The head of a reception robot is closed by a face in front and this part behind. Datum: the head's turning axis at the height of the ears, y to the rear; mm.

- Face: the joint with it lies at y = −12, and its rim stops 0.15 short of that. Half widths there are 62 at z = −40, 68.5 at −10, 72.5 at 25, 68 at 55 and 54.5 at 78. The crown is at z = 100 and the lower edge at z = −73.
- Head frame: an upright plate with its rear face at y = −8 and screw holes at (±52, −14) and (±44, 48). The face takes the screw threads.
- Ears: discs of 34 with a spigot 10 across and 4 long, seated flat at x = ±72, y = 12.
- Turning drive: inside, reaching y = 31 below z = −20.
- A dealer opens the head to reach the drive.
- Load: an accidental knock.
- 100 a year, white.

It is a free-form shell with seats inside it, needed a hundred times a year, so it is printed in PA12 powder and painted white.

The wall is 3 mm. The back of the head reaches 98 mm behind the axis, which leaves wide room round the drive. The rim stops 0.15 mm short of the joint with the face, and the lower edge rises slightly toward the nape.

Four bosses, 9.5 mm thick, reach forward to the frame's plate. Screws of 2.9 mm go in from behind, through boss and plate, into the face. So one set of screws holds both halves, and the face shows none. Each head sits 3 mm from the boss's front end, at the bottom of a 6.2 mm bore that opens at the back, where a driver reaches it.

At each ear a 39 mm round swelling gives the disc a flat seat at x = ±72 on the curved side. A 10.2 mm hole takes its spigot with room for glue.

The part in FreeCAD (millimetres):

```python
"""Skull. z counts from the floor: the brief's datum lies at z = 1500."""

import math
import FreeCAD as App
import Part
from FreeCAD import Vector

SIDES = (1, -1)  # the robot's left (+x) and right
CLEAR = {2.2: 2.5, 2.9: 3.3, 3: 3.4, 4: 4.5, 5: 5.5, 6: 6.6, 8: 9}  # clearance holes by screw size
BOND = 0.2  # glue line
COVER_WALL, COVER_GAP, COVER_SEAT, LUG_T = 2.4, 0.3, 3, 8
HEAD_ROWS = ((1384, 18, 32, 2.2, 0, -33), (1395, 33, 50, 2.2, 0, -30), (1410, 46, 64, 2.2, 0, -22), (1430, 55, 72, 2.2, 0, -15), (1460, 62, 82, 2.3, 0, -6), (1490, 69, 89, 2.3, 0, 1),
             (1525, 73, 94, 2.3, 0, 4), (1555, 69, 88, 2.2, 0, 5), (1578, 56, 71, 2.1, 0, 5), (1593, 36, 45, 2, 0, 5), (1600, 7, 9, 2, 0, 5))
JAW_LINE, HEAD_SPLIT_Y = ((-90, 1384), (-5, 1431), (110, 1440)), -12  # (y, z)
EAR_AT, EAR_D = (72, 12, 1500), 34
HEAD_SCREWS = [(u * x, z) for u in SIDES for x, z in ((52, 1486), (44, 1548))]


def cylinder(d, a, b):
    a, b = Vector(*a), Vector(*b)
    return Part.makeCylinder(d / 2, (b - a).Length, a, b - a)


def cross_holes(d, spots, y):
    """Fore-and-aft holes at (x, z) between two depths."""
    return [cylinder(d, (x, y[0], z), (x, y[1], z)) for x, z in spots]


def stations(rows, count):
    """Rows at even steps on a smooth curve through the given ones."""
    steps = [max(abs(v - u) for u, v in zip(a, b)) for a, b in zip(rows, rows[1:])]
    rates = [[(v - u) / h for u, v in zip(a, b)] for a, b, h in zip(rows, rows[1:], steps)]
    slopes = [rates[0], *([(p + q) / 2 for p, q in zip(a, b)] for a, b in zip(rates, rates[1:])), rates[-1]]
    out = []
    for i in range(count):
        s, k = i * sum(steps) / (count - 1), 0
        while k < len(steps) - 1 and s > steps[k]:
            s, k = s - steps[k], k + 1
        t, h = s / steps[k], steps[k]
        out.append([(1 + 2 * t) * (1 - t) ** 2 * a + t * (1 - t) ** 2 * h * p + t * t * (3 - 2 * t) * b + t * t * (t - 1) * h * q
                    for a, b, p, q in zip(rows[k], rows[k + 1], slopes[k], slopes[k + 1])])
    return out


def hull(rows, wall=0, count=14, around=20, crown=False):
    """A smooth body lofted through rows; with wall, the room inside it. crown closes the room under the top."""
    grid = []
    for z, a, b, full, cx, cy in stations(rows, count):
        ring = []
        for j in range(around):
            t = 2 * math.pi * j / around
            reach = (abs(math.cos(t)) ** full + abs(math.sin(t)) ** full) ** (-1 / full)
            ring.append(Vector(cx + a * math.cos(t) * reach, cy + b * math.sin(t) * reach, z))
        grid.append(ring)
    wires = []
    for i, ring in enumerate(grid):
        points = []
        for j, point in enumerate(ring):
            out = (ring[(j + 1) % around] - ring[j - 1]).cross(grid[min(i + 1, count - 1)][j] - grid[max(i - 1, 0)][j])
            out.normalize()
            if i in (0, count - 1):
                out = Vector(0, 0, 1) if crown and i else Vector(out.x, out.y, 0) * (1 / (1 - out.z ** 2))
            points.append(point - out * wall)
        curve = Part.BSplineCurve()
        curve.interpolate(Points=points, PeriodicFlag=True, Parameters=[float(j) for j in range(around + 1)])
        wires.append(Part.Wire([curve.toShape()]))
    return Part.makeLoft(wires, True, False, False, 8)


def cover_bosses(body, outside, spots, split=0):
    """Bosses that meet the frame's lugs and take the screw heads."""
    start = split + LUG_T / 2
    body = body.fuse([cylinder(9.5, (x, start, z), (x, 120, z)).common(outside) for x, z in spots])
    body = body.cut(cross_holes(CLEAR[2.9], spots, (start, 120)))
    return body.cut(cross_holes(6.2, spots, (start + COVER_SEAT, 120)))


def jaw_line():
    points = [Vector(-100, y, z) for y, z in (*JAW_LINE, (110, 1370), (-90, 1370))]
    return Part.Face(Part.makePolygon(points + points[:1])).extrude(Vector(200, 0, 0))


x, y, z = EAR_AT
skull = hull(HEAD_ROWS, 0, 22, 24)
skull = skull.fuse(cylinder(EAR_D + 5, (-x, y, z), (x, y, z)))
front = HEAD_SPLIT_Y + COVER_GAP / 2
skull = skull.common(Part.makeBox(200, 150 - front, 250, Vector(-100, front, 1370)))
skull = skull.cut(hull(HEAD_ROWS, COVER_WALL + 0.6, 22, 24, crown=True))
skull = skull.cut(jaw_line())
for u in SIDES:
    skull = skull.cut(cylinder(10 + BOND, (u * 60, y, z), (u * x, y, z)))
    skull = skull.cut(cylinder(EAR_D + 1, (u * x, y, z), (u * 80, y, z)))
skull = cover_bosses(skull, hull(HEAD_ROWS, 1.5, 22, 24, crown=True), HEAD_SCREWS, HEAD_SPLIT_Y)

result = skull.removeSplitter()
Part.show(result)
```
